Housing of a pneumatic swivel drive, 300 a year. Heights are from its foot, distances from the swivel axis.
- Two racks, 71 long, sealed for 21 mm bores, lie 16 either side of the axis and travel 28.3. They mesh with a pinion 20 across.
- Bearings on the axis: 24 x 5 at height 2 to 7, 32 x 9 starting at height 32.5.
- A cap on each end: M5 screws at 12 off centre, height 34.5, and at 26.5, height 5.8.
- Each of two air supplies, both from one cap, must also reach the other cap, at 20.5 off centre, height 4.4.
- Below, on the centre line: a bracket with M6 threads 46 before and 43 past the axis, and 4 mm dowels 28 either side of it. On top: a ring with four M4 on a 48 circle, and a bar with two M6, 37 apart, 44 before the axis.
- 4 mm round switches sense the racks from both sides.
- 0.75 MPa; coolant mist.

Both air supplies have to travel the whole length, and the switches need grooves along it. An extruded 6063 section gives the two 3 mm galleries and four switch grooves at once, without deep drilling. The rest is milled, and the bores are honed and hard-anodised for the seals.

- Length 105: the rack and its travel take 99.3, and the remainder is room for stops and adjustment.
- Height 40 is a stack: lower bearing seat 8, bore 21, wall 3.5, upper bearing seat 7.5.
- A 24.5 mm cavity from above lets the pinion in and opens both bores to it.
- The bracket screws pass between the bores, with 2.2 of wall on each side.
- The blind M6 holes on top stop 1.9 above the bores. Even at that thickness, 0.75 × 10.5 / 1.9 gives only 4 MPa.
- Two 2.5 mm holes from below take pins that hold the racks at mid-stroke while the pinion goes in.

CAD program (build123d, mm):

```python
"""Rotary body."""

import math
from build123d import *

PITCH = {2.5: 0.45, 3: 0.5, 4: 0.7, 5: 0.8, 6: 1, 10: 1.5}
CLEAR = {2.5: 2.7, 4: 4.5, 5: 5.5, 6: 6.6}
CBORE = {4: 8, 5: 9, 6: 11}
EDGE, LEAD = 0.3, 0.5  # broken edge, lead-in
DOWEL = 4
DOWEL_SLIP = 0.1
BODY_L, BODY_W, BODY_H, MID = 105, 70, 40, -1.5  # MID: middle of body and bracket
BODY_X0, BODY_X1 = MID - BODY_L / 2, MID + BODY_L / 2
FOOT_DOWEL_X = 28
FOOT_M = 6
FOOT_X = 44.5
FOOT_SINK = 8.5
BORE_D, BORE_Y, BORE_Z = 21, 16, 18.5
GALLERY_D, GALLERY_Y, GALLERY_Z = 3, 20.5, 4.4
TIMING_D = 2.5
TIMING_X = 9.5
SWITCH_D, SWITCH_IN, SWITCH_Z = 4.4, 1.2, (11.7, 26)  # grooves for 4 mm round switches
FLUTE_DEPTH, FLUTES = 1.5, ((15.7, 21.3), (30.5, 37.5))
STRIP_W, STRIP_DEPTH = 25, 0.5
TOP_M, TOP_X, TOP_Y, TOP_THREAD, TOP_DRILL = 6, 42.5, 18.5, 7.5, 9.1
PIN_R, PIN_DEPTH = 39, 4.5
CAVITY_D, CAVITY_Z = 24.5, 8
CAP_M = 5
CAP_THREAD = 11.5
CAP_DRILL = 13
CAP_TOP, CAP_LOW = (12, 34.5), (26.5, 5.8)
CAP_SCREWS = [(side * x, y) for x, y in (CAP_TOP, CAP_LOW) for side in (-1, 1)]
SEAT_FIT = 0.01
LOW_OD = 24
TOP_OD = 32
TOP_Z = 32.5
RING_M = 4
RING_R = 24
RING_THREAD = 7
RING_DRILL = 8.2
DOWN = (Align.CENTER, Align.CENTER, Align.MAX)
BODY_ENDS = [Plane((BODY_X0, 0, 0), x_dir=(0, -1, 0), z_dir=(-1, 0, 0)), Plane((BODY_X1, 0, 0), x_dir=(0, 1, 0), z_dir=(1, 0, 0))]


def polar(r, angle):
    return r * math.cos(math.radians(angle)), r * math.sin(math.radians(angle))


def sink(d, depth, lead=0):
    """A hole down from each current location, with a chamfered mouth."""
    Cylinder(d / 2, depth, align=DOWN, mode=Mode.SUBTRACT)
    if lead:
        Cone(d / 2, d / 2 + lead, lead, align=DOWN, mode=Mode.SUBTRACT)


def tapped(m, thread, drill, lead=0):
    """A blind coarse thread and its core hole."""
    sink(m - PITCH[m], drill)
    sink(m, thread, lead)


def counterbored(m, depth, through, lead=0):
    sink(CLEAR[m], through)
    sink(CBORE[m], depth, lead)


def body_section():
    """The extruded section of the rotary body."""
    with BuildSketch() as section:
        Rectangle(BODY_W, BODY_H, align=(Align.CENTER, Align.MIN))
        with Locations((0, BODY_H)):
            Rectangle(STRIP_W, 2 * STRIP_DEPTH, mode=Mode.SUBTRACT)
        for side in (-1, 1):
            with Locations(*[(side * (BODY_W / 2 - SWITCH_IN), z) for z in SWITCH_Z]):
                Circle(SWITCH_D / 2, mode=Mode.SUBTRACT)
            for low, high in FLUTES:
                with Locations((side * BODY_W / 2, (low + high) / 2)):
                    Rectangle(2 * FLUTE_DEPTH, high - low, mode=Mode.SUBTRACT)
            with Locations((side * GALLERY_Y, GALLERY_Z)):
                Circle(GALLERY_D / 2, mode=Mode.SUBTRACT)
    return section.sketch


RING_SCREWS = [polar(RING_R, 45 + 90 * k) for k in range(4)]
TOP_HOLES = [(MID + x, y) for x in (-TOP_X, TOP_X) for y in (-TOP_Y, TOP_Y)]
TIMING_HOLES = [(TIMING_X, -BORE_Y), (-TIMING_X, BORE_Y)]

with BuildPart() as body:
    extrude(BODY_ENDS[1] * body_section(), amount=BODY_L, dir=(-1, 0, 0))
    for end in BODY_ENDS:
        with Locations(end):
            with Locations((-BORE_Y, BORE_Z), (BORE_Y, BORE_Z)):
                sink(BORE_D, BODY_L / 2, LEAD)
            with Locations(*CAP_SCREWS):
                tapped(CAP_M, CAP_THREAD, CAP_DRILL)
    with Locations((0, 0, BODY_H)):
        sink(TOP_OD + SEAT_FIT, BODY_H - TOP_Z, EDGE)
        sink(CAVITY_D, BODY_H - CAVITY_Z)
        with Locations(*RING_SCREWS):
            tapped(RING_M, RING_THREAD, RING_DRILL)
        with Locations(*TOP_HOLES):
            tapped(TOP_M, TOP_THREAD, TOP_DRILL, EDGE)
        with Locations((MID - FOOT_X, 0), (MID + FOOT_X, 0)):
            counterbored(FOOT_M, FOOT_SINK, BODY_H)
        with Locations(polar(PIN_R, 45)):
            sink(DOWEL, PIN_DEPTH)
    with Locations(*[Location((x, 0, 0), (180, 0, 0)) for x in (-FOOT_DOWEL_X, FOOT_DOWEL_X)]):
        sink(DOWEL + DOWEL_SLIP, PIN_DEPTH, EDGE)
    with Locations(Rot(180, 0, 0)):
        sink(LOW_OD + SEAT_FIT, CAVITY_Z, LEAD)
    with Locations(*[(x, y, BORE_Z) for x, y in TIMING_HOLES]):
        sink(TIMING_D, BORE_Z)

result = body.part
```
